Design the piece that carries the eye lamps of a talking toy and keeps the light of four arcs apart, so upper and lower arcs can light separately.

Datum: midway between the eyes, on the faces of two shell bosses at x ±45, each taking a 2 mm screw; forward is positive. The lamp board, 79 x 26 x 1.2, lies behind the datum plane with its lamps facing forward. It has screws at x ±10 and a three-pin connector soldered through its middle.

Eye centres are at x ±27.6. A lens cap covers each eye, with a skirt 23.3 x 25.3 inside at its mouth, narrowing forward by 1 degree a side. Its inner face lies about 17 forward at x 18, 14 at x 27.6 and 9.7 at x 37. Each skirt rests on a foam ring 3 wide and 3 thick, squeezed by 1, which your part must support without bowing. Indoor use, dropped now and then. Quantity: 50,000 a year.

Light must not leak between arcs or through the walls, so this is black ABS, moulded in one piece and drawn front to back. A 1.5 mm plate lies on the shell bosses and carries two oval tubes with 1 mm walls. Their front ends follow the lens caps at 0.2 distance, because a flat end would leave a gap for stray light on the curved face. A level wall divides each tube into an upper and a lower pocket; with its draft it is 1.0 thick at the plate and 1.2 to 1.3 at its front end.

The tubes stay 0.2 clear of the skirts, so the caps can move on their foam. The plate round each tube is flat, to take the foam ring. Two ribs, 62 long and 4 deep, run behind it above and below the lamp board and stiffen it against the foam.

Two bosses on the front side take the board's screws. A 9 x 6 opening clears the connector's soldered pins.

The model, in FreeCAD:

```python
"""Eye baffle. A walled light pocket for each arc

The origin lies under the middle of the toy's base, with z up and the front toward -y. The brief's datum is at (0, -27, 108).
"""

import math
import FreeCAD as App
import Part
from FreeCAD import Vector

SIDES = (1, -1)
DRAFT = 0.6
RIB = 0.95
PLAY = 0.2  # between two mouldings, each good to 0.1
HEAD = [(0, 167), (20, 165), (40, 157), (55, 141.5), (63, 122), (65, 103), (62, 83), (53.5, 67), (34, 55), (0, 50)]
HEAD_WIDTH, HEAD_DEPTH = 130, 100
SMALL_BOSS = 4.2
SMALL_PILOT = 1.6
SMALL_CLEAR = 2.2
VISOR_WALL = 1.6
MASK_WALL = 1.1
MASK_OUT = VISOR_WALL + PLAY
MASK_IN = MASK_OUT + MASK_WALL
EYE_X = 27.6
EYE_Z = 108
POCKET, POCKET_WALL, DIFFUSER_WALL = (10.1, 11.1), 1.0, 1.0
BAFFLE_Y, BAFFLE_T, BAFFLE_SIZE, BAFFLE_SCREW_X, BAFFLE_RIB = -27, 1.5, (84.8, 31.4), 45, (62, 4)
EYE_BOARD, EYE_BOARD_SCREW_X = (79, 26, 1.2), 10


def tan(degrees):
    return math.tan(math.radians(degrees))


def post(x, z, d, y0, y1):
    """A boss or core pin along y: d across at y0, growing by the draft toward y1."""
    length = abs(y1 - y0)
    return Part.makeCone(d / 2, d / 2 + length * tan(DRAFT), length, Vector(x, y0, z), Vector(0, y1 - y0, 0))


def pilot(x, z, d, y0, y1):
    """The core pin of a screw's pilot hole, with a lead-in at its mouth y0."""
    depth = abs(y1 - y0)
    way = math.copysign(1, y1 - y0)
    profile = [(0, -1), (d / 2 + 0.3, -1), (d / 2 + 0.3, 0), (d / 2, 0.4), (d / 2 - depth * tan(DRAFT), depth), (0, depth), (0, -1)]
    face = Part.Face(Part.makePolygon([Vector(x + r, y0 + way * t, z) for r, t in profile]))
    return face.revolve(Vector(x, y0, z), Vector(0, 1, 0), 360)


def rectangle(x, y, z, w, h):
    corners = [(-1, -1), (1, -1), (1, 1), (-1, 1), (-1, -1)]
    return Part.makePolygon([Vector(x + i * w / 2, y, z + k * h / 2) for i, k in corners])


def oval(x, y, z, w, h):
    """An upright ellipse, taller than it is wide."""
    ellipse = Part.Ellipse(Vector(x, y, z + h / 2), Vector(x - w / 2, y, z), Vector(x, y, z))
    return Part.Wire([ellipse.toShape()])


def drafted(x, z, w, h, y0, y1, outline=rectangle, draft=DRAFT):
    """A rib or pocket along y: w by h at y0, growing by the draft toward y1."""
    grow = 2 * abs(y1 - y0) * tan(draft)
    return Part.makeLoft([outline(x, y0, z, w, h), outline(x, y1, z, w + grow, h + grow)], True, True)


def spline(points):
    curve = Part.BSplineCurve()
    curve.interpolate(Points=points, InitialTangent=Vector(1, 0, 0), FinalTangent=Vector(-1, 0, 0))
    return curve.toShape()


def head(inset=0.0):
    """The front half of the head, inset from its outside."""
    line = spline([Vector(r, 0, z) for r, z in HEAD])
    points = []
    for k in range(25):
        u = line.getParameterByLength(line.Length * k / 24)
        points.append(line.valueAt(u) + line.tangentAt(u).cross(Vector(0, -inset, 0)))
    # both ends lie on the axis
    points[0].x = points[-1].x = 0
    axis = Part.LineSegment(points[-1], points[0]).toShape()
    dome = Part.Face(Part.Wire([spline(points), axis])).revolve(Vector(0, 0, 0), Vector(0, 0, -1), 180)
    flatten = App.Matrix()
    flatten.scale(1, (HEAD_DEPTH - 2 * inset) / (HEAD_WIDTH - 2 * inset), 1)
    return dome.transformGeometry(flatten)


def pocket(side, grow, y1):
    """The pocket of one eye, from the front of the head back to y1."""
    w, h = (2 * (v + grow) for v in POCKET)
    y0 = -HEAD_DEPTH / 2
    return drafted(side * EYE_X, EYE_Z, w, h, y0, y1, oval, draft=1)


def light_pockets():
    rib = drafted(0, EYE_Z, HEAD_WIDTH, RIB, BAFFLE_Y + 2, -HEAD_DEPTH / 2 - 1)
    return [pocket(s, 0, BAFFLE_Y + 1).cut(rib) for s in SIDES]


def plate_box(w, h):
    """A block as thick as the plate, centred between the eyes."""
    return Part.makeBox(w, BAFFLE_T, h, Vector(-w / 2, BAFFLE_Y - BAFFLE_T, EYE_Z - h / 2))


def rounded_box(w, h, r):
    box = plate_box(w, h)
    return box.makeFillet(r, [e for e in box.Edges if abs(e.Length - BAFFLE_T) < 1e-6])


def plate_disc(x, r):
    return Part.makeCylinder(r, BAFFLE_T, Vector(x, BAFFLE_Y - BAFFLE_T, EYE_Z), Vector(0, 1, 0))


inner_head = head(MASK_IN + DIFFUSER_WALL + PLAY)
walls = [pocket(s, POCKET_WALL, BAFFLE_Y - BAFFLE_T).common(inner_head) for s in SIDES]

plate = rounded_box(BAFFLE_SIZE[0], BAFFLE_SIZE[1], 14)
plate = plate.multiFuse([plate_box(2 * BAFFLE_SCREW_X, 6.4)] + [plate_disc(s * BAFFLE_SCREW_X, 3.2) for s in SIDES])
plate = plate.removeSplitter()
plate = plate.cut([rounded_box(9, 6, 1)] + [plate_disc(s * BAFFLE_SCREW_X, SMALL_CLEAR / 2) for s in SIDES])

baffle = plate.multiFuse(walls).removeSplitter()
baffle = baffle.cut(light_pockets())
# a rib on each side of the board stiffens the plate against the foam
ribs = [drafted(0, EYE_Z + s * (EYE_BOARD[1] / 2 + 1.2), BAFFLE_RIB[0], RIB, BAFFLE_Y + BAFFLE_RIB[1], BAFFLE_Y - 0.5) for s in SIDES]
posts = [post(s * EYE_BOARD_SCREW_X, EYE_Z, SMALL_BOSS, BAFFLE_Y - 7, BAFFLE_Y - 1) for s in SIDES]
baffle = baffle.multiFuse(ribs + posts)
baffle = baffle.cut([pilot(s * EYE_BOARD_SCREW_X, EYE_Z, SMALL_PILOT, BAFFLE_Y, BAFFLE_Y - 5.8) for s in SIDES])

result = baffle
Part.show(result)
```
